To reach the battery of an outdoor tracked carrier, one person undoes six screws and lifts off a lid by hand. The lid keeps out rain and wash water.

What it meets, from the hatch's centre and the cover's top face:
- A raised steel ring, 506 × 380 mm outside and 4 mm high, carries a foam gasket that pushes the lid up all round.
- Six bosses with M6 threads end 12 mm above the cover, at 0 and ±198 mm across, ±173 mm lengthwise. The lid seats on them.
- Deck rails stand to each side, with their inner faces 302.5 mm from the centre.
- The lid must shield the gasket from direct spray, yet stay clear of the cover.
- 60 a year.

A flat sheet would bow between screws up to 346 mm apart as the foam pushes back, and would leave the gasket's edge open to spray. So the lid is a shallow pan, 526 × 400 mm, with a 12 mm rim on all four sides. The rim stiffens the edge and ends 2 mm above the cover. It clears the ring by 8 mm.

Aluminium 5052-H32, 2 mm thick, bends well at a 2 mm inside radius and resists weather. The lid weighs about 1.2 kg; in steel it would be 3.6 kg.

It is laser-cut with six 6.6 mm holes, then bent four times. The corners stay unwelded, because they lie outside the gasket and may let water drain.

The model, in FreeCAD:

```python
"""Hatch lid. Its origin is the middle of its top face, 14 mm above the cover's top face."""

import math
import FreeCAD as App
import Part
from FreeCAD import Vector

CLEAR = {4: 4.5, 6: 6.6, 8: 9, 10: 11, 12: 13.5}  # clearance holes
SEAM = 0.6  # each rim ends half of this short of its neighbour's inner face; the corners stay open
HATCH_W = 526
HATCH_L = 400
LID_T = 2
LID_RIM = 12
HATCH_SCREWS = [(x, y) for y in (-173, 173) for x in (-198, 0, 198)]

radius = LID_T  # inside the bends
neck = LID_T / 2  # a bend keeps its width for the length of the neck
relief = LID_T
outer = radius + LID_T
back = outer + neck


def panel(points, thickness):
    """A flat panel from its corners and the vector of its thickness."""
    return Part.Face(Part.makePolygon(points + points[:1])).extrude(thickness)


def folded_rim(length, distance, angle):
    """The bend and the rim along one side of the lid, drawn at -y and turned about Z."""
    half = length / 2 - back - relief
    y = -distance

    def point(dy, z):
        return Vector(-half, y + dy, z)

    def bend(r, start, end):
        middle = point(outer - r * math.sqrt(0.5), -outer + r * math.sqrt(0.5))
        return Part.Arc(start, middle, end).toShape()

    a, b, c, d = point(back, 0), point(outer, 0), point(0, -outer), point(0, -back)
    e, f = point(LID_T, -back), point(LID_T, -outer)
    g, h = point(outer, -LID_T), point(back, -LID_T)
    section = Part.Wire([
        Part.makeLine(a, b),
        bend(outer, b, c),
        Part.makeLine(c, d),
        Part.makeLine(d, e),
        Part.makeLine(e, f),
        bend(radius, f, g),
        Part.makeLine(g, h),
        Part.makeLine(h, a),
    ])
    strip = Part.Face(section).extrude(Vector(2 * half, 0, 0))

    end = length / 2 - LID_T - SEAM / 2
    rim = panel([
        Vector(-end, y, -LID_RIM),
        Vector(end, y, -LID_RIM),
        Vector(end, y, -back - relief),
        Vector(end - relief, y, -back),
        Vector(-end + relief, y, -back),
        Vector(-end, y, -back - relief),
    ], Vector(0, LID_T, 0))
    return [s.rotated(Vector(0, 0, 0), Vector(0, 0, 1), angle) for s in (strip, rim)]


x, y = HATCH_W / 2 - back, HATCH_L / 2 - back
top = panel([
    Vector(-x + relief, -y, 0),
    Vector(x - relief, -y, 0),
    Vector(x, -y + relief, 0),
    Vector(x, y - relief, 0),
    Vector(x - relief, y, 0),
    Vector(-x + relief, y, 0),
    Vector(-x, y - relief, 0),
    Vector(-x, -y + relief, 0),
], Vector(0, 0, -LID_T))

rims = []
for angle in (0, 180):
    rims += folded_rim(HATCH_W, HATCH_L / 2, angle)
for angle in (90, 270):
    rims += folded_rim(HATCH_L, HATCH_W / 2, angle)
pan = top.multiFuse(rims).removeSplitter()

holes = [Part.makeCylinder(CLEAR[6] / 2, LID_T + 2, Vector(x, y, -LID_T - 1)) for x, y in HATCH_SCREWS]
lid = pan.cut(holes)

result = lid
Part.show(result)
```
